A peristaltic pump holds its rotor and a removable tube cassette between two side plates. This is the rear one; the motor block behind it carries the pump. From the rotor's axis, y is right and z up.

- Bearing: 13 x 5 mm, flush with the inner face; a 6 mm shaft passes through.
- Cassette tabs, 7.6 mm high, reach 4.8 mm into the plate. The lower enters from the right and stops at y 38, above z -15.5. The upper stops at y 28, above z 7, and lifts out after 6 mm. It parks from the left at y -26, above z -13, and is swung over the rotor.
- An M4 ball plunger meets the lower tab at y 47, z -11.5.
- Motor block, 60 x 44 mm, centred: 3.4 mm holes at (-25.5, 0), (25.5, -13), (25.5, 3).
- Bridge inside: M4 threads at y 22 and 32, z -5.
- Transport lock, 2 mm sheet: for shipping, an M3 x 8 screw ties it to the plate's right end at y 54.5, z -5.5, 6.5 mm behind the inner face.
- Tubes load the bearing with 29 N and each tab with 15 N.
- Ethanol wiping; 1,000 a year.

Bearing and cassette slots set how far the tubes are stretched, so they belong in one part. I mill it from 6061, 9 mm thick, and anodise it against ethanol and spills.

The slots are 5 mm deep and 8 mm high, which gives the tabs 0.4 mm of play and leaves 4 mm of plate behind them. Their closed ends take the tubes' pull, so no latch is needed there. The upper slot has a roof over its first 6 mm only: pulled that far, the tab lifts out. On the slot side, the upper left corner is rounded to 26 mm, so the tabs can swing over it from the parking slot. Inside corners of 1.6 mm suit a 3 mm cutter.

The bearing's seat is 13.01 mm, a sliding fit. Behind it the hole narrows to 10.5 mm and holds the outer ring.

The bridge's screws are countersunk, because the motor block lies over them. The block's own M3 threads are blind, 5.8 mm deep. A nose on the right carries the lower slot out past the plunger, and has an M3 thread in its end.

The part in CadQuery (millimetres):

```python
"""Rear plate."""

import cadquery as cq

PITCH = {2: 0.4, 3: 0.5, 4: 0.7, 5: 0.8}
CLEAR = {3: 3.4, 4: 4.5}
CHEEK_T = 9
SLOT_DEPTH = 5
CHEEK_Y, CHEEK_Z, NOSE_Y, NOSE_Z = (-33, 44), (-17, 20), 54.5, -3
LOWER_SLOT, UPPER_SLOT, REST_SLOT, SLOT_H = (38, -15.5), (28, 7), (-26, -13), 8  # cassette slots: closed end, underside
SLOT_L = 30
LOCK_SEAT = (-6.5, NOSE_Y, NOSE_Z - 2.5)  # the transport lock's thread
BRIDGE_Z = (-9, -1)
BRIDGE_SCREWS = (22, 32)
BLOCK_SCREWS = [(-25.5, 0), (25.5, -13), (25.5, 3)]
DETENT_Y = 47
LOOSE = 0.01
BEARING = (13, 5)

INNER = cq.Workplane("YZ")
OUTER = cq.Workplane("ZY", origin=(-CHEEK_T, 0, 0))  # points here are (z, y)
NOSE = cq.Workplane("ZX", origin=LOCK_SEAT)


def tapped(body, face, points, d, depth):
    """Blind threads, with the tap drill's hole under them."""
    body = body.copyWorkplane(face).pushPoints(points).hole(d, depth)
    return body.copyWorkplane(face).pushPoints(points).hole(d - PITCH[d], depth + 3 * PITCH[d])


def layer(depth, corner):
    """The cheek's outline between two depths behind the inner face."""
    (y0, y1), (z0, z1) = CHEEK_Y, CHEEK_Z
    body = (
        cq.Workplane("YZ", origin=(-depth[0], 0, 0))
        .polyline([(y0, z0), (NOSE_Y, z0), (NOSE_Y, NOSE_Z), (y1, NOSE_Z), (y1, z1), (y0, z1)])
        .close()
        .extrude(depth[0] - depth[1])
    )
    for (y, z), r in (((y0, z0), 5), ((y1, NOSE_Z), 6), ((y1, z1), 9), ((y0, z1), corner)):
        spot = cq.selectors.NearestToPointSelector((-sum(depth) / 2, y, z))
        body = body.edges("|X").edges(spot).fillet(r)
    return body


# cassette slots
slots = (
    cq.Workplane("YZ")
    .pushPoints(
        [
            (y + out * SLOT_L / 2, z + SLOT_H / 2)
            for (y, z), out in ((LOWER_SLOT, 1), (UPPER_SLOT, 1), (REST_SLOT, -1))
        ]
    )
    .rect(SLOT_L, SLOT_H)
    .extrude(-SLOT_DEPTH)
    .edges("|X")
    .fillet(1.6)
)
# the upper slot is a hook
hook = (
    cq.Workplane("YZ")
    .moveTo(UPPER_SLOT[0] + 6, UPPER_SLOT[1])
    .lineTo(NOSE_Y, UPPER_SLOT[1])
    .lineTo(NOSE_Y, CHEEK_Z[1])
    .lineTo(UPPER_SLOT[0] + 6, CHEEK_Z[1])
    .close()
    .extrude(-SLOT_DEPTH)
)

plate = layer((0, SLOT_DEPTH), 26).cut(slots).cut(hook).union(layer((SLOT_DEPTH, CHEEK_T), 9))

# bearing seat, shaft and detent
plate = plate.copyWorkplane(INNER).pushPoints([(0, 0)]).hole(BEARING[0] + LOOSE, BEARING[1])
plate = plate.copyWorkplane(INNER).pushPoints([(0, 0)]).hole(10.5, CHEEK_T)
plate = plate.copyWorkplane(INNER).pushPoints([(DETENT_Y, LOWER_SLOT[1] + SLOT_H / 2)]).hole(4, CHEEK_T)

# bridge screws
plate = (
    plate.copyWorkplane(OUTER)
    .pushPoints([(sum(BRIDGE_Z) / 2, y) for y in BRIDGE_SCREWS])
    .cskHole(CLEAR[4], 2.24 * 4, 90, CHEEK_T)
)

plate = tapped(plate, OUTER, [(z, y) for y, z in BLOCK_SCREWS], 3, 5.8)
plate = tapped(plate, NOSE, [(0, 0)], 3, 7)

result = plate
```
